- Carries a collaborative robot arm behind the cabinet of a mobile welding cell.
- Datum: the upper face of a level steel foot plate, 12 mm thick, with a 120 mm hole on the column's axis.
- The arm's mounting plate lies with its underside 873 mm above the datum. The arm is screwed to it by four M8 on a 170 mm circle.
- A 6 mm steel plate for a hose clamp joins the column's side 744 mm up.
- Load: 330 N m of tilting moment at the arm's peak torque, from any side, and about 45 kg of arm and gun.
- Stiffness: the column's own bending may move the gun, 1.3 m out, by at most 0.3 mm.
- Workshop air, some weld spatter. 60 a year.

Stiffness decides here. The moment comes from any side, so a round tube suits it. I take S235, 200 mm across with a 4 mm wall: I = 11.8 million mm⁴. At 330 N m the top tilts by 330,000 x 873 / (210,000 x 11.8 million) = 0.00012 rad, which moves the gun by 0.15 mm. A 140 mm tube of the same wall has a third of that I and would move it by 0.45 mm, over the limit. Stress is no issue, at 3 MPa.

The diameter also puts the wall just outside the 170 mm bolt circle, so the screws' pull goes almost straight into it.

Both ends are sawn square at 873 mm and welded to foot and mounting plate. The clamp's plate is welded to the plain outside, so the tube needs no holes. It weighs 17 kg.

CAD program (build123d, mm):

```python
"""Column."""

from build123d import *

DECK = 215
TOP = 1120
COLUMN_R = 100
COLUMN_WALL = 4
FOOT_PLATE = 12
TOP_PLATE = 20


def outline(points, plane=Plane.XY):
    """A face through corners (u, v); a third number rounds that corner, or chamfers it if it is negative."""
    with BuildSketch() as sketch:
        with BuildLine():
            Polyline([p[:2] for p in points], close=True)
        make_face()
        for u, v, size in (p for p in points if len(p) == 3):
            corner = sketch.vertices().sort_by_distance((u, v, 0))[0]
            fillet(corner, size) if size > 0 else chamfer(corner, -size)
    face = sketch.face()
    return plane * (face if face.normal_at().Z > 0 else -face)


def turn(points, mode=Mode.ADD):
    """Revolves corners (radius, z) about Z."""
    revolve(outline(points, Plane.XZ), Axis.Z, mode=mode)


def ring(inner, outer, z0, z1):
    turn([(inner, z0), (outer, z0), (outer, z1), (inner, z1)])


COLUMN_LENGTH = TOP - TOP_PLATE - DECK - FOOT_PLATE

with BuildPart() as part:
    ring(COLUMN_R - COLUMN_WALL, COLUMN_R, 0, COLUMN_LENGTH)

result = part.part
```
